- The upright of an ampoule lift; it carries the guide rail and joins the lift's foot to its head.
- Datum: centre of the lower end. The rail is on the right face.
- Foot below and cap above: aluminium, 152 mm wide, 866 mm apart.
- Rail: 20 mm wide, 830 mm long, centred 429 mm up, with 13 M5 screws every 60 mm and one more at each end, 37.5 mm beyond the last. It needs a straight bed and an edge to bear on.
- A steel bar, 20 × 8 × 820 mm, lies behind the rail's face and takes its screws.
- Left face: a mounting strap with M6 screws at heights 202, 339 and 548 mm, 6 and 44 mm in front of the centre line.
- Front side, M4: two switch brackets, at heights 32.4 and 825.6 mm, each with screws 1.5 and 14.5 mm right of the centre line; two cable clips, with one screw each at 230 and 743 mm, 5.5 mm left of it.
- Load: 24 N m in use, tilting the rail's face; 480 N m in a jam.
- Dry air. 12 a year.

The rail must stay straight under a load that hangs well to one side, and there must be room inside for the steel bar. A closed box does both. I saw it from 6061-T6 section, 152 × 51 mm with 6 mm walls, to 866 mm. Aluminium lets me weld it to the foot and the cap.

Against tilting, the section modulus is about 36,000 mm³ after the holes, so the jam gives some 13 MPa. In use, the free 318 mm above the top strap screws turn by at most 0.12 mm per metre under 24 N m.

Drawn section is not flat enough for a rail, so a bed 22 mm wide is milled 1 mm deep. Its front shoulder locates the rail's edge, and the 2 mm left at the other side let the rail seat freely. The wall under it has 5.5 mm clearance holes for the rail's screws, since their threads are in the steel bar, and two countersunk holes for the screws that hold the bar. Strap, brackets and clips screw into threads in the 6 mm walls.

CAD program (FreeCAD, mm):

```python
"""Column."""

import FreeCAD as App
import Part
from FreeCAD import Vector

M3 = 3
M4 = 4
M5 = 5
M6 = 6
M8 = 8
M10 = 10
M12 = 12
M16 = 16
M25 = 25
CLEAR = {M3: 3.4, M4: 4.5, M5: 5.5, M6: 6.6, M8: 9, M10: 11, M12: 12.2, M16: 16.2, M25: 25.2}  # clearance holes, by thread size
ARM_BOLT_Y = -233
AXIS_Y = -208
COLUMN_W, COLUMN_D, COLUMN_WALL, COLUMN_R, COLUMN_FACE = 152, 51, 6, 3, -203
SEAT_W, SEAT_DEPTH = 22, 1  # milled bed of the rail, which bears on its front shoulder
COLUMN_BACK, SEAT_X = COLUMN_FACE - COLUMN_D, COLUMN_FACE - SEAT_DEPTH
FOOT_Z = 118
HEAD_Z = 994
CAP_T = 10
COLUMN_H = HEAD_Z - CAP_T - FOOT_Z
STRAP_T = 5
STRAP_SCREW_ZS = (320, 457, 666)
STRAP_SCREW_Y = 19
GUIDE_Z = 547
GUIDE_W = 20
GUIDE_H = 17.5
GUIDE_PITCH = 60
GUIDE_SINK = 8.5
GUIDE_HOLES, STOP_Z = 13, 397.5  # beyond the holes for its screws, the rail has one at each end for a stop
GUIDE_ZS = [GUIDE_Z + z for z in (-STOP_Z, *[GUIDE_PITCH * (k - GUIDE_HOLES // 2) for k in range(GUIDE_HOLES)], STOP_Z)]
NUT_BAR_SCREW_Z = 330
SUNK_HEAD, SUNK_DEPTH = 9, 0.3  # its two countersunk screws lie under the rail
BLOCK_L = 92.2
STOP_D = 16
CARRIAGE_Z = 251
CARRIAGE_H = 76
TRAVEL = (GUIDE_ZS[0] + (STOP_D + BLOCK_L) / 2 - CARRIAGE_Z, GUIDE_ZS[-1] - (STOP_D + BLOCK_L) / 2 - CARRIAGE_Z)
SWITCH_REACH = 15.2
SWITCH_ZS = [CARRIAGE_Z + end + way * (CARRIAGE_H / 2 + SWITCH_REACH) for end, way in zip(TRAVEL, (-1, 1))]
BRACKET_T = 3
BRACKET_SCREW_XS = (-227, -214)
CLIP_T = 1.4
CLIP_REACH = 12
CLIP_X = -246
CLIP_ZS = (348, 861)
LEFT = Vector(-1, 0, 0)
RIGHT = Vector(1, 0, 0)
FRONT = Vector(0, -1, 0)
BOTH = (-1, 1)

COLUMN_AT = Vector(COLUMN_FACE - COLUMN_D / 2, AXIS_Y, FOOT_Z)
STRAP_SCREWS = [Vector(COLUMN_BACK - STRAP_T, ARM_BOLT_Y + s * STRAP_SCREW_Y, z) for z in STRAP_SCREW_ZS for s in BOTH]
GUIDE_AT = Vector(SEAT_X, AXIS_Y, GUIDE_Z)
GUIDE_SCREWS = [Vector(SEAT_X + GUIDE_H - GUIDE_SINK, AXIS_Y, z) for z in GUIDE_ZS[1:-1]]
NUT_BAR_SCREWS = [GUIDE_AT + Vector(-SUNK_DEPTH, 0, s * NUT_BAR_SCREW_Z) for s in BOTH]
STOP_AT = [Vector(SEAT_X + GUIDE_H, AXIS_Y, z) for z in (GUIDE_ZS[0], GUIDE_ZS[-1])]
BRACKET_SCREWS = [Vector(x, AXIS_Y - COLUMN_W / 2 - BRACKET_T, z) for z in SWITCH_ZS for x in BRACKET_SCREW_XS]
CLIP_AT = [Vector(CLIP_X, AXIS_Y - COLUMN_W / 2, z) for z in CLIP_ZS]
CLIP_SCREWS = [point + Vector(CLIP_REACH, -2 * CLIP_T, 0) for point in CLIP_AT]


def drill(points, way, d, depth, origin):
    """Holes from the screws' seats, in the piece that stands at origin; the heads point along way."""
    return [Part.makeCylinder(d / 2, depth, point - origin, way * -1) for point in points]


def countersink(screws, way, depth, origin):
    """Holes for countersunk screws M4, whose heads lie just under the face."""
    points = [screw + way * SUNK_DEPTH for screw in screws]
    head_r = SUNK_HEAD / 2 + SUNK_DEPTH
    heads = [Part.makeCone(head_r, 0, head_r, point - origin, way * -1) for point in points]
    return drill(points, way, CLEAR[M4], depth, origin) + heads


column = Part.makeBox(COLUMN_D, COLUMN_W, COLUMN_H, Vector(-COLUMN_D / 2, -COLUMN_W / 2, 0))
column = column.makeFillet(COLUMN_R, [e for e in column.Edges if e.Length > COLUMN_W + 1])
column = column.cut(Part.makeBox(
    COLUMN_D - 2 * COLUMN_WALL, COLUMN_W - 2 * COLUMN_WALL, COLUMN_H,
    Vector(COLUMN_WALL - COLUMN_D / 2, COLUMN_WALL - COLUMN_W / 2, 0)))
column = column.cut(Part.makeBox(
    2 * SEAT_DEPTH, SEAT_W, COLUMN_H,
    Vector(COLUMN_D / 2 - SEAT_DEPTH, -GUIDE_W / 2, 0)))

holes = drill(GUIDE_SCREWS + STOP_AT, RIGHT, CLEAR[M5], GUIDE_H + 2 * COLUMN_WALL, COLUMN_AT)
holes += countersink(NUT_BAR_SCREWS, RIGHT, COLUMN_WALL, COLUMN_AT)
holes += drill(STRAP_SCREWS, LEFT, M6, STRAP_T + 2 * COLUMN_WALL, COLUMN_AT)
holes += drill(BRACKET_SCREWS + CLIP_SCREWS, FRONT, M4, 2 * COLUMN_WALL, COLUMN_AT)

result = column.cut(holes).removeSplitter()
Part.show(result)
```
